The right arm of a toy robot is a sculpted shell in two halves, and this is the half toward the body. It turns at the shoulder and holds a lit weapon.

- Datum: shoulder axis, forearm level; x backward, y up, z toward the body from the joint plane.
- Torso: wall from z 22.5 to 24, with a 16.3 hole. The rest of the arm must pass it.
- Retaining disc inside the torso: four 3 mm pegs, 1.8 long, at radius 4.6, every 72° from a 4.1 lead hole at 210°; a 2.6 screw on the axis.
- Weapon peg: 8 across and 10 long, entering downward at (−71.5, −31), tilted 2.5° so that weapons lean inward. An O-ring, 7.5 × 1.5, grips it; a 3 mm LED shines up from below.
- Outer half: screw posts with 4.4 spigots, 0.9 long, at (0, 15.4), (−18, −41) and (−45, −49).
- Load: 2 N m about the shoulder.
- 100,000 a year.

The shoulder decides this half. A 16 mm stub passes through the torso wall and ends at z 24.5, just beyond it, where the disc is screwed on. A 19.4 step at z 22.3 keeps the armour off the torso.

The stub is hollow, with a 1.5 mm end wall, so it does not sink and the leads can pass. The pegs carry the torque: 2/(4 × 0.0046) = 109 N each, or 109/(3 × 1.5) = 24 MPa on the edge of the wall, which ABS takes. A centre post holds the screw.

The fist has half of an 8.2 socket at the required tilt. Cross ribs carry the O-ring, guide the peg's tip and seat the LED.

Each swing of the arm tugs at the lamp's leads. Two tapered pins in the forearm wedge them, so the pull never reaches the solder.

The three screw heads sink into wells on this side, which faces the body and is seldom seen. The wells' floors take the spigots and align the halves. Walls are about 1.5 mm, and the raised details are cored from the joint plane to keep them so. Left solid, the fingers would be 4.6 mm at their fronts, the vent rail up to 5 mm, the vent's frame and lid, the shoulder's stripes and the raised plate on the forearm up to about 4 mm, and the ring under the shoulder's step 3.2 mm; all would sink and hold up the moulding. The rib under the O-ring stops at the web beside the ring, or it would split the first finger's core into slivers of steel. Round a plain 5.4 mm screw well the elbow's boss would be 2.5 mm thick, so the well widens to 7 mm where the boss stands out of the forearm, which leaves 1.8 mm at most.

The model, in CadQuery:

```python
"""Arm inner right."""

import math
import cadquery as cq

WALL = 1.5
RIB = 1.1
DRAFT = 1.2
PIN_DRAFT = 0.6
PLAY = 0.1
LEAD_IN = 0.3
SCREW = dict(d=2.6, head=4.9, pilot=2.0, post=5.2, seat=3.0)
SPIGOT_H = 0.9  # each post enters the foot of the well opposite, and locates the halves
WELL_WALL = 1.2
ARM_X = 67.5
ARM_RANGE = (-60, 120)
COLLAR_X = 45
WIRE_D = 0.9  # 28 AWG leads
BOSS_D = 10
ARM_FACE = 20.6
SHOULDER = [(-26.8, 2, 30), (-22.5, 16.4, 6), (-10, 23.4, 6), (12, 23, 10), (25, 10, 12), (24.6, -10, 14), (12, -23, 12), (-13, -22, 6), (-24.8, -11.5, 2)]
SHOULDER_STRIPES, STRIPE_W, STRIPE_H = (174, 146), 6, 11.5  # angles; width; reach
VENT_BLOCK = [(-9, 15), (-5.6, 24.6), (12, 25.6), (17.6, 23), (16.6, 7)]
VENT_FRAME = [[(-7.8, 20), (-5.4, 27.2), (-1.8, 27.4), (-1.8, 20)], [(8.4, 20), (8.4, 27.4), (13, 27.4), (13, 20)]]
VENT_LID = [(-3.6, 21), (-3.6, 26.8), (10.4, 26.9), (10.4, 21)]
VENT_SLOPE = ((0, 28.4, 5), (5, 28.4, 5), (0, 25.6, 15))
FOREARM_PLATE = [(-51.5, -35), (-48.6, -27.2), (-31, -26.2), (-28.1, -34)]  # reaches into the forearm, so that its core opens there
VENT_RAIL = [(11.4, 22), (11.8, 28.4), (16, 27.6), (19.4, 23), (17, 16)]
UPPER_ARM = [(-19, -4), (-21, -30), (-15, -52), (0, -52), (5, -36), (19, -22), (18, 0)]
UPPER_ARM_H, UPPER_ARM_SIDE = 14.4, (-10, 2, -32, -12)
BICEP = [(-27.6, -13), (-31, -21, 2), (-22.6, -33, 2), (-8, -33), (-10, -6)]
FOREARM = [(-60, -32, 4), (-59, -59, 4), (-34, -65), (-9, -65, 10), (2, -52, 8), (-4, -32), (-24, -27.6), (-42, -28.6)]
FOREARM_H, FOREARM_SIDE = 14.4, (-44, -15, -54, -41)
ELBOW_GUARD = [(-33, -66.6, 2), (-11, -67), (2.6, -57), (3.4, -43, 3), (-10, -46), (-31, -54, 3)]
ELBOW_GUARD_H, ELBOW_GUARD_SIDE = 16, (-22, -9, -60, -56)
ELBOW, ELBOW_BOSS_H, ELBOW_WELL_D = (-18, -41), 19.4, 7  # the well's width where the boss stands out of the forearm
WRIST = [(-63, -31.8), (-63, -60), (-48, -63), (-48, -30.4)]
SOCKET, SOCKET_D, SOCKET_DEPTH = (-71.5, -31), 8, 10
SOCKET_CANT = 2.5  # both weapons lean toward the body
FIST = [(-83, -31, 3), (-83.4, -57.6, 3), (-72, -60.4, 4), (-55, -59, 2), (-55, -31, 2)]
FIST_H = 13.4
FIST_FACETS = [((-83, -31, 6), (-83.4, -58, 6), (-73, -44, 13.3)), ((-64, -31, 13.3), (-64, -58, 13.3), (-57, -44, 10.6))]
FINGERS, FINGER_W = (-34.6, -41.2, -47.8, -54.4), 6.3
THUMB = [(-80, -33), (-81, -44), (-74, -46), (-62, -42), (-61, -33)]
ARM_SCREWS = [(0, 15.4), ELBOW, (-45, -49)]
WIRE_CLIP, WIRE_CLIP_ANGLE, WIRE_CLIP_D = (-28, -36), 105, 2
STUB_D, STUB_H, STUB_KEY, STUB_PEG_D, STUB_PEGS = 16, 24.5, 4.6, 3, (72, 144, 216, 288)
LEAD_HOLE = 4.1  # the fist's LED goes through stub and disc with its leads and plug on
PEG_PLAY = 0.2
GRIP_RING, GRIP_RING_DEPTH = (7.5, 1.5), WALL + 1  # an O-ring in each fist grips the peg
LED_D = 3
LED_H = 5.16


def slope(degrees):
    return math.tan(math.radians(degrees))


def polar(centre, radius, degrees):
    return centre[0] + radius * math.cos(math.radians(degrees)), centre[1] + radius * math.sin(math.radians(degrees))


def oblong(x, y, w, h):
    return [(x - w / 2, y - h / 2), (x + w / 2, y - h / 2), (x + w / 2, y + h / 2), (x - w / 2, y + h / 2)]


def corners(points, inset):
    """Each corner of an outline moved in by inset, with the way in and the way out of it, anticlockwise."""
    if sum(a[0] * b[1] - a[1] * b[0] for a, b in zip(points, [*points[1:], points[0]])) < 0:
        points = points[::-1]
    spots = [cq.Vector(p[0], p[1], 0) for p in points]
    for k, point in enumerate(points):
        come, go = (spots[k] - spots[k - 1]).normalized(), (spots[(k + 1) % len(spots)] - spots[k]).normalized()
        yield point, spots[k] + cq.Vector(0, 0, 1).cross(come + go) * (inset / (1 + come.dot(go))), come, go


def ring(points, z=0, inset=0, r=0, wall=0):
    """The outline as a wire at height z, moved in by wall + inset. A corner without a radius of its own takes r."""
    drawn, moved = list(corners(points, 0)), list(corners(points, wall + inset))
    room = lambda row, k: 0.47 * min((row[k][1] - row[k - 1][1]).Length, (row[k][1] - row[(k + 1) % len(row)][1]).Length)
    ends, edges = [], []
    for k, (point, spot, come, go) in enumerate(moved):
        turn = math.atan2(come.cross(go).z, come.dot(go))
        half, sign, radius = math.tan(abs(turn) / 2), math.copysign(1, turn), point[2] if len(point) > 2 else r
        spot = spot + cq.Vector(0, 0, z)
        if radius == 0 or half < 0.02 or min(radius, room(drawn, k) / half) - sign * wall < 0.25:
            ends.append((spot, spot))
            continue
        radius = min(max(min(radius, room(drawn, k) / half) - sign * (wall + inset), 0.15), room(moved, k) * 1.04 / half)
        ends.append((spot - come * (radius * half), spot + go * (radius * half)))
        middle = spot + (go - come).normalized() * (radius * (math.hypot(1, half) - 1))
        edges.append((k, cq.Edge.makeThreePointArc(ends[-1][0], middle, ends[-1][1])))
    edges += [(k + 0.5, cq.Edge.makeLine(ends[k][1], ends[(k + 1) % len(ends)][0])) for k in range(len(ends))]
    return cq.Wire.assembleEdges([edge for _, edge in sorted(edges, key=lambda e: e[0])])


def group(shapes):
    return cq.Workplane("XY").newObject(shapes)


def above(points, wall):
    """All that lies above the plane through three points, once that is sunk by wall."""
    a, b, c = map(cq.Vector, points)
    normal = (b - a).cross(c - a).normalized()
    if normal.z < 0:
        normal = normal * -1
    return cq.Workplane(cq.Plane(a - normal * wall, normal=normal)).rect(200, 200).extrude(100)


def pad(points, top, wall=0, base=0, r=0, draft=DRAFT, bevel=None, facets=(), edge=0):
    """A drafted block. bevel: (in, down) at its top; facets: planes that slice it; edge: radius of the edges that result."""
    low, high = base - (wall > 0), top - wall
    levels = [(low, (low - base) * slope(draft)), (high, (high - base) * slope(draft))]
    if bevel and (knee := top - bevel[1] - wall * math.tan(math.atan2(*bevel) / 2)) < high - 0.2:
        lean = (knee - base) * slope(draft)
        levels[1:] = [(knee, lean), (high, lean + (high - knee) * bevel[0] / bevel[1])]
    block = cq.Workplane(obj=cq.Solid.makeLoft([ring(points, z, inset, r, wall) for z, inset in levels], True))
    for plane in facets:
        block = block.cut(above(plane, wall))
    if edge > wall:
        block = block.edges().filter(lambda e: e.BoundingBox().zmin > low + 1).fillet(edge - wall)
    return block.solids().val()


def dome(points, top, crown, wall=0, full=1.0):
    """A sculpted swell, lofted from the outline to the flat crown (x0, x1, y0, y1). full: 0.7 is an ellipse, 2 a rounded box."""
    spots = ring(points, r=60, wall=wall).positions([k / 56 for k in range(56)])
    foot = (min(p.x for p in spots), max(p.x for p in spots), min(p.y for p in spots), max(p.y for p in spots))
    low, high = -1.0 * (wall > 0), top - wall
    knee = [side + way * top * slope(2) for side, way in zip(foot, (1, -1, 1, -1))]
    sections = []
    for t in (0, 0.04, 0.1, 0.19, 0.33, 0.5, 0.67, 0.81, 0.9, 0.96, 1):
        weights = ((1 - t) ** 2, 2 * full * t * (1 - t), t * t)
        x0, x1, y0, y1, z = (sum(w * v for w, v in zip(weights, column)) / sum(weights) for column in zip((*foot, low), (*knee, high - 0.15), (*crown, high)))
        placed = [cq.Vector(x0 + (p.x - foot[0]) * (x1 - x0) / (foot[1] - foot[0]), y0 + (p.y - foot[2]) * (y1 - y0) / (foot[3] - foot[2]), z) for p in spots]
        sections.append(cq.Wire.assembleEdges([cq.Edge.makeSpline(placed, periodic=True, parameters=list(range(57)))]))
    return cq.Solid.makeLoft(sections)


def turned(at, profile):
    """An upright body of revolution, from corners (radius, height)."""
    return cq.Workplane("XZ", origin=(*at, 0)).polyline(profile).close().revolve(360, (0, 0), (0, 1)).val()


def stud(at, d, low, high, draft=PIN_DRAFT):
    """A round pin or hole, d across at low; a positive draft narrows it toward high."""
    foot, height = cq.Vector(*at, low), high - low
    if not draft:
        return cq.Solid.makeCylinder(d / 2, height, foot)
    return cq.Solid.makeCone(d / 2, d / 2 - height * slope(draft), height, foot)


def peg(at, d, root, tip):
    """A stud with a lead-in chamfer at its tip."""
    far = d / 2 - (tip - root) * slope(PIN_DRAFT)
    return turned(at, [(0, root), (d / 2, root), (far, tip - LEAD_IN), (far - LEAD_IN, tip), (0, tip)])


def rib(a, b, low, high):
    """A rib that hangs from the wall down to low, RIB thick at its tip."""
    a, b = cq.Vector(*a, 0), cq.Vector(*b, 0)
    side = (b - a).normalized().cross(cq.Vector(0, 0, 1)) * (RIB / 2)
    outline = [(p.x, p.y) for p in (a + side, b + side, b - side, a - side)]
    return cq.Solid.makeLoft([ring(outline, z, (low - z) * slope(PIN_DRAFT)) for z in (low, high)], True)


def well(at, wall=0):
    """The well that a screw's head sinks in; with a wall, the boss round it."""
    return stud(at, SCREW["head"] + 0.5 + 2 * wall, -2 if wall else SCREW["seat"], 60, -PIN_DRAFT)


def well_holes(at):
    return [well(at), stud(at, SCREW["d"] + 0.2, -1, 4, 0), stud(at, SCREW["post"] - 0.6, -1, SPIGOT_H + PLAY, 0)]


def boss(at, high, low=9):
    """The round boss that stands out of the elbow."""
    return turned(at, [(0, low), (BOSS_D / 2 + (high - low) * slope(4), low), (BOSS_D / 2, high - 0.5), (BOSS_D / 2 - 0.5, high), (0, high)])


FIST_LED_DEPTH = SOCKET_DEPTH + 0.6 + LED_H
LUG_ANGLE = 180 + sum(ARM_RANGE) / 2  # of the lead hole; a stop lug on the retaining disc stands at the same angle, and points forward in the middle of the arm's range


def arm_bodies(wall=0):
    return [
        pad(SHOULDER, ARM_FACE, wall, draft=5, bevel=(0.6, 0.6)),
        dome(FOREARM, FOREARM_H, FOREARM_SIDE, wall, full=1.5),
        dome(UPPER_ARM, UPPER_ARM_H, UPPER_ARM_SIDE, wall, full=1.3),
        dome(ELBOW_GUARD, ELBOW_GUARD_H, ELBOW_GUARD_SIDE, wall, full=1.2),
        pad(FIST, FIST_H + 1, wall, facets=FIST_FACETS),
        pad(WRIST, 13.4, wall, r=2, bevel=(1.6, 1.6)),
        pad(BICEP, 8.5, wall, r=1, bevel=(1.5, 2)),
        pad(THUMB, FIST_H + 1.8, wall, base=6, r=2.4, bevel=(1.6, 1.6)),
        pad(VENT_BLOCK, 16.4, wall, r=1, bevel=(1, 1.4)),
    ]


def arm_room(wall=WALL):
    stub = [stud((0, 0), STUB_D - 2 * wall, 10, STUB_H - wall), stud((0, 0), STUB_D + 3.4 - 2 * wall, 12, ARM_X - COLLAR_X - 0.2 - wall)]  # the stub and its step
    return group([*arm_bodies(wall), *arm_relief(wall), *stub]).combine(clean=False)


def socket_openings():
    """Half of the socket that takes either weapon's peg of 8, and of the seat of the LED under it."""
    mouth, down = cq.Vector(*SOCKET, 0), cq.Vector(0, -1, 0)
    pivot = mouth + down * (SOCKET_DEPTH / 2)
    socket = cq.Solid.makeCylinder((SOCKET_D + PEG_PLAY) / 2, SOCKET_DEPTH + 2.4, mouth - down * 2, down)
    return [socket.rotate(pivot, pivot + cq.Vector(1, 0, 0), SOCKET_CANT), cq.Solid.makeCylinder((LED_D + PLAY) / 2, FIST_LED_DEPTH, mouth, down)]


def socket_ribs():
    """Cross ribs for the grip ring, the peg's tip and the LED, and three webs that centre the ring. The first rib stops at its web, clear of the first finger's core."""
    (x, y), under, reach = SOCKET, GRIP_RING_DEPTH + 1.45, GRIP_RING[0] / 2 + GRIP_RING[1] + 2 * PLAY
    ribs = [rib((x - front, y - depth), (x + 14, y - depth), -2, 20) for front, depth in ((reach + RIB / 2, under), (14, SOCKET_DEPTH - 1.6), (14, FIST_LED_DEPTH - 1.6))]
    return [*ribs, *(rib((x + dx, y), (x + dx, y - under), low, 20) for dx, low in ((-reach - RIB / 2, -2), (0, reach), (reach + RIB / 2, -2)))]


def wire_clip():
    """Two pins that the leads of the fist's LED are wedged between, so that the shoulder cannot pull on their solder."""
    return [stud(polar(WIRE_CLIP, s * (WIRE_CLIP_D + WIRE_D + PLAY) / 2, WIRE_CLIP_ANGLE), WIRE_CLIP_D, 1, 20, -PIN_DRAFT) for s in (1, -1)]


def stub_holes():
    """For the retaining disc's screw and its pegs, and for the leads."""
    keys = [stud(polar((0, 0), STUB_KEY, LUG_ANGLE + angle), d, 15, 30, 0) for angle, d in (*((angle, STUB_PEG_D + PLAY) for angle in STUB_PEGS), (0, LEAD_HOLE))]
    return [stud((0, 0), SCREW["pilot"], 15, 30, 0), *keys]


def stripe(angle, reach):
    """A lens-shaped rib across the seam of the shoulder armour."""
    lens = cq.Solid.makeLoft([ring(oblong(r - 3, 0, 6, w), z, r=w * 0.4) for z, r, w in reach])
    return lens.rotate(cq.Vector(0, 0, 0), cq.Vector(0, 0, 1), angle)


def arm_relief(wall=0):
    """The raised details. Given a wall, the cores inside that wall instead; they open into the room of the shell."""
    fingers = [pad(oblong(-78.5, y, 15.6, FINGER_W), 11 - 0.5 * k, wall, r=2.6, facets=[((-86, y, 6), (-86, y + 1, 6), (-78, y, 12))], edge=1.2) for k, y in enumerate(FINGERS)]
    reach = ((-1.0 * (wall > 0), 28.7 - wall, STRIPE_W - 2 * wall), (6, 28.1 - wall, STRIPE_W - 0.9 - 2 * wall), (STRIPE_H - wall, 26.6 - 0.7 * wall, max(2.6 - 2 * wall, 0.9)))
    stripes = [stripe(a, reach) for a in SHOULDER_STRIPES]
    vent = [pad(VENT_RAIL, 13, wall, r=1, bevel=(0.8, 1)), pad(VENT_LID, 3.6, wall)]
    vent += [pad(points, 14.4, wall, r=0.6, facets=[VENT_SLOPE]) for points in VENT_FRAME]
    plate = pad(FOREARM_PLATE, 6.4, wall, r=1, bevel=(0.8, 1))
    return [*fingers, *stripes, *vent, plate, *([] if wall else [boss(ELBOW, ELBOW_BOSS_H)])]


def make_arm_inner_right():
    # the bosses and ribs that stand in the room of the shell
    inside = [*(well(at, WELL_WALL) for at in ARM_SCREWS), stud((0, 0), SCREW["post"], STUB_H - 7.5, 60, -PIN_DRAFT), *socket_ribs(), *wire_clip()]
    room = arm_room().cut(group(inside), clean=False).solids()
    stub = [stud((0, 0), STUB_D + 3.4, ARM_FACE - 1, ARM_X - COLLAR_X - 0.2), peg((0, 0), STUB_D, ARM_FACE, STUB_H)]  # shoulder stub
    return (
        group(arm_bodies())
        .combine()
        .union(group(arm_relief()))
        .union(group(stub))
        .cut(room)
        .cut(group([hole for at in ARM_SCREWS for hole in well_holes(at)] + socket_openings()))
        .cut(group([stud(ELBOW, ELBOW_WELL_D, FOREARM_H - 0.4, 30, -PIN_DRAFT)]))
        .cut(group(stub_holes()))
    )


result = make_arm_inner_right()
```
